Two switches inside a robot vacuum are worked from its top by fingers that are often wet, and this piece passes on the press and keeps drips out. With the inner cover's top face as datum, the switches' plungers end 5.6 mm below it, 18 mm apart, under 7 mm holes in the cover; the outer panels lie from 3 to 5 mm above it and leave an opening 36.8 x 17.8 mm with round ends. Nothing else may hold the piece, the panels come off and on for service, and 50,000 robots a year use one each.

One soft piece can be both keys, their return spring and a splash guard. Silicone stays elastic and stands cleaning agents, and the pad is pressed in a simple two-plate mould.

A flange of 41 x 22 mm fills the 3 mm between cover and panels. It is wider than the opening all round, so the panels trap it and no fastener is needed. But 3 mm in a space of 3 mm has no squeeze: with a plain flange, a pad that comes out 0.1 mm thin would let drips creep under it to the cover's holes. So the flange's lower edge has a thin lip all round, 0.5 mm thick and 2 mm wide, which droops 0.4 mm when free and is bent flat on the cover by the panels. On a pad 0.1 mm thin it is still bent by 0.3 mm. The raised part is 36 x 17 mm, 0.4 mm clear of the panels' edge, and stands 0.2 mm proud of them.

From below, the pad is hollowed to a web 2.2 mm thick, which bends under a finger. Two stems, 4.5 mm at the root, hang from the web through the cover's holes and just reach the switches. They taper, for release from the mould and for room in the holes.

A shallow dimple over each stem guides the finger. The force that a press needs is to be tested, as both keys share one web.

CAD program (FreeCAD, mm):

```python
"""Button pad. A soft two-key pad whose stems stand on the main board's switches."""

from math import radians, tan

import FreeCAD as App
import Part
from FreeCAD import Vector

WALL = 2
SIDES = (1, -1)                                         # the two keys lie on either side of the middle, along y
COVER_Z, PANEL_Z = 76, 81                               # undersides of top cover, panels
COVER_TOP, PANEL_TOP = (z + WALL for z in (COVER_Z, PANEL_Z))
BUTTON_L = 36
BUTTON_W = 17
BUTTON_PITCH = 18
BOARD_Z, BOARD_T = 65.5, 1.6


def peg(x, y, z0, z1, d, draft):
    """A round post, d across at z0."""
    height = abs(z1 - z0)
    return Part.makeCone(d / 2, d / 2 - height * tan(radians(draft)), height, Vector(x, y, z0), Vector(0, 0, z1 - z0))


def slot(length, width, height):
    """A round-ended block along y, standing on z = 0."""
    r, e = width / 2, (length - width) / 2
    outline = Part.Wire([
        Part.LineSegment(Vector(r, -e, 0), Vector(r, e, 0)).toShape(),
        Part.Arc(Vector(r, e, 0), Vector(0, e + r, 0), Vector(-r, e, 0)).toShape(),
        Part.LineSegment(Vector(-r, e, 0), Vector(-r, -e, 0)).toShape(),
        Part.Arc(Vector(-r, -e, 0), Vector(0, -e - r, 0), Vector(r, -e, 0)).toShape(),
    ])
    return Part.Face(outline).extrude(Vector(0, 0, height))


flange, top = PANEL_Z - COVER_TOP, PANEL_TOP - COVER_TOP
keys = slot(BUTTON_L, BUTTON_W, top + 0.2)
keys = keys.makeFillet(0.6, [e for e in keys.Edges if e.CenterOfMass.z > top + 0.1])
keys = keys.fuse(slot(BUTTON_L + 5, BUTTON_W + 5, flange)).removeSplitter()
keys = keys.cut(slot(BUTTON_L - 3, BUTTON_W - 3, flange))
for way in SIDES:
    keys = keys.fuse(peg(0, way * BUTTON_PITCH / 2, flange, BOARD_Z + BOARD_T + 5.3 - COVER_TOP, 4.5, 2))
    keys = keys.cut(peg(0, way * BUTTON_PITCH / 2, top + 0.2, top - 0.1 + 0.0, 9, 60))

# a thin lip droops all round the flange's lower edge, until the panels bend it flat on the cover
lip_w, lip_t, droop = 2, 0.5, 0.4
side, end = (BUTTON_W + 5) / 2, (BUTTON_L - BUTTON_W) / 2
points = [
    Vector(side - lip_w, 0, 0),
    Vector(side, 0, 0),
    Vector(side + lip_w, 0, -droop),
    Vector(side + lip_w, 0, lip_t - droop),
    Vector(side - lip_w, 0, lip_t + droop),
]
section = Part.Face(Part.makePolygon(points + points[:1]))
half = [
    section.revolve(Vector(0, 0, 0), Vector(0, 0, 1), 180).translated(Vector(0, end, 0)),
    section.translated(Vector(0, -end, 0)).extrude(Vector(0, 2 * end, 0)),
]
lip = [solid.rotated(Vector(0, 0, 0), Vector(0, 0, 1), turn) for solid in half for turn in (0, 180)]
keys = keys.multiFuse(lip).removeSplitter()

result = keys
Part.show(result)
```
